This line takes 88 m³/h of gas from a hose on a glovebox's roof down the box's end wall to a second hose near the floor. With depths counted rearward from the box's middle and heights from the floor, the upper hose joint is at 70 and 1990 and faces forward, the lower one is at 150 and 260 and faces down; each joint's weld flange, for tube of 40 outside and 36 bore, takes up 22, and two clips at depth 330, 1060 and 1820 high, hold the axis 36 off the wall. A round lock sticks out of the wall at 50 and 1230 with a flange of 235 radius, screw heads 8 high follow the wall's edges, somebody may tug the lower hose forward with 100 N, no bore under 35 is allowed, and 60 are needed a year.

The lock stands in the direct way down, so the pipe first runs rearward, drops behind the lock's flange with 25 to spare, and returns underneath. The lower hose then starts below the lock, where nobody walks.

All of it lies in one plane, 36 off the wall. That leaves 16 behind the tube, enough to pass over the screw heads.

One square bend is at the top. Lower down, two bends of 45° make the offset of 180; they turn the gas through 90° in all, where two square bends would turn it through 180°. The radius is 60, or 1.5 diameters, so the tube is bent on a mandrel to keep its bore of 36.

A tug of 100 N at the lower joint acts 800 below the lower clip: 80 N m over 2160 mm³ is 37 MPa. One length of 304 tube, 40 x 2 and about 2 m long, needs no weld between its flanges.

The model, in FreeCAD:

```python
"""Return pipe."""

import math

import FreeCAD as App
import Part
from FreeCAD import Vector

STAND_H = 1000
BOX_L = 1800
PANEL_T = 6
PANEL_X = BOX_L / 2  # inner face of an end panel
END_X = PANEL_X + PANEL_T  # its outer face
KF = {40: (55, 41.2, 40, 36, 70), 25: (40, 26.2, 25, 22, 55)}
KF_WEB = 3.9
KF_SHORT = 20
KF_END = KF_SHORT + KF_WEB / 2  # from a joint's middle to the tube
BEND_R = {40: 60, 25: 38, 10: 20, 6: 15}
CLIP_H = 36
PIPE_X = END_X + CLIP_H
RETURN_Y, RETURN_Z, LINK_Z = 330, 990, 260


def shortened(points, start, end):
    spots = [Vector(p) for p in points]
    first = spots[0] + (spots[1] - spots[0]).normalize() * start
    last = spots[-1] + (spots[-2] - spots[-1]).normalize() * end
    return [first, *spots[1:-1], last]


def bent_path(spots, radius):
    """Wire through corner points, with an arc at each corner."""
    edges = []
    here = spots[0]
    for before, corner, after in zip(spots, spots[1:], spots[2:]):
        back = (before - corner).normalize()
        ahead = (after - corner).normalize()
        half = back.getAngle(ahead) / 2
        reach = radius / math.tan(half)
        start, end = corner + back * reach, corner + ahead * reach
        middle = corner + (back + ahead).normalize() * (radius / math.sin(half) - radius)
        edges.append(Part.LineSegment(here, start).toShape())
        edges.append(Part.Arc(start, middle, end).toShape())
        here = end
    edges.append(Part.LineSegment(here, spots[-1]).toShape())
    return Part.Wire(edges)


def bent_tube(points, d, bore, radius):
    """Tube bent through corner points, with its start at the origin."""
    spots = [p - points[0] for p in points]
    path = bent_path(spots, radius)
    outside, inside = (
        path.makePipeShell([Part.Wire(Part.makeCircle(size / 2, spots[0], spots[1]))], True, False)
        for size in (d, bore)
    )
    return outside.cut(inside)


def on_box(x, y, z):
    return Vector(x, y, STAND_H + z)


size = 40
points = [
    on_box(PIPE_X, 70, RETURN_Z),
    *[on_box(PIPE_X, RETURN_Y, z) for z in (RETURN_Z, -40)],
    on_box(PIPE_X, 150, -220),
    Vector(PIPE_X, 150, LINK_Z),
]

result = bent_tube(shortened(points, KF_END, KF_END), KF[size][2], KF[size][3], BEND_R[size])
Part.show(result)
```
